When a tracked robot rears up on a step, this hinged bar behind it must prop it before 40° of pitch. Its pivot is a 6 mm pin in a fork with a 10.4 mm gap that ends 9 mm ahead of the pin, 88 mm above the floor; measure from there, y forward and z up. The rear track end is an arc of 120 mm radius about y 102, z 32. A gas spring's fork, also 10.4 mm wide inside and 17 mm deep from its pin, takes a 6 mm pin at y −142, z −31; the spring's other end is pinned at y −15, z 64. It presses the bar down with 150 N and bottoms after 44° of lift. A cross tube of 20 mm is welded in at y −171, z −8. In reverse a sill must lift the bar rather than catch it. Propping loads it with 390 N. Mud and grit; 50 a year.

The bar has two duties that pull its shape apart: it must hang low to prop early, yet ride over a sill from behind. I give it a low knee and turn its end up like a ski.

The knee has a 12 mm radius about y −115, z −41, so it hangs 35 mm above the floor. With the spring bottomed it touches ground at about 35° of pitch. From the knee a ramp of 28° climbs to the tube, and a sill pushes the bar up along it.

A flat profile does all this, so it is laser-cut from 10 mm 6061-T6, which leaves 0.2 mm each side in the forks. Rolled plate may be some 0.4 mm over its size, so only plate that measures 10.2 mm or less is used. At the knee it is about 19 mm deep, and just ahead of it 17 mm. With the spring bottomed, the 390 N has a lever of 120 mm about the pivot and the slanting spring one of only 62 mm, so the spring takes about 755 N. Where the bar is 17 mm deep, that makes 19 N m of bending and 640 N of pull: about 45 MPa, against a yield of 240 MPa.

The pin holes are reamed to 6.1 mm. The tube passes through a 20.1 mm hole with about 5 mm of metal round it for the weld. Anodising follows welding.

The model, in build123d:

```python
"""Anti-flip bar. Its end is turned up like a ski's and carries the cross tube, so that a sill lifts it from either side.

It is drawn flat, with the pivot as origin: x is the brief's y, y is the brief's z, and the thickness lies along z.
The constants give each point's y from the robot's middle and its z from the ground.
"""

import math
from build123d import *

UP = (0, 0, 1)
HANGING = (Align.CENTER, Align.CENTER, Align.MAX)
BAR_PIVOT = (-323, 88)
STRUT_FOOT = (-465, 57)
BAR_TIP = (-494, 80)
BAR_T = 10
BAR_KNEE, BAR_HOLLOW = (-438, 47), (-435, 64)
SKID_D = 20


def spot(point, out, x=None):
    """A frame at a point of a face, with z out of that face."""
    return Location(Plane(origin=point, x_dir=x, z_dir=out))


def on(out, level, points=((0, 0),)):
    """Frames on the face that looks toward out and lies at level; points give the other two coordinates."""
    k = [abs(c) for c in out].index(1)
    return [spot((*p[:k], level, *p[k:]), out) for p in points]


def drilled(frames, d, depth):
    with Locations(*frames):
        Cylinder(d / 2, depth, align=HANGING, mode=Mode.SUBTRACT)


def wrapped(*circles):
    """Adds the outline of a string laid anticlockwise round circles (u, v, r); a negative r is a hollow."""
    runs = []
    for (*a, r), (*b, s) in zip(circles, circles[1:] + circles[:1]):
        way = Vector(b) - Vector(a)
        normal = way.normalized().rotate(Axis.Z, -math.degrees(math.acos((r - s) / way.length)))
        runs.append((Vector(a) + normal * r, Vector(b) + normal * s))
    edges = []
    for (start, end), following in zip(runs, runs[1:] + runs[:1]):
        edges.append(Edge.make_line(start, end))
        if end != following[0]:
            edges.append(Edge.make_tangent_arc(end, end - start, following[0]))
    add(Face(Wire(edges)))


foot, tip, knee, hollow = [(y - BAR_PIVOT[0], z - BAR_PIVOT[1]) for y, z in (STRUT_FOOT, BAR_TIP, BAR_KNEE, BAR_HOLLOW)]
with BuildPart() as bar:
    with BuildSketch():
        wrapped((0, 0, 8), (*hollow, -10), (*tip, 15), (*knee, 12))
    extrude(amount=BAR_T / 2, both=True)
    drilled(on(UP, BAR_T / 2, [(0, 0), foot]), 6.1, BAR_T)
    drilled(on(UP, BAR_T / 2, [tip]), SKID_D + 0.1, BAR_T)

result = bar.part
```
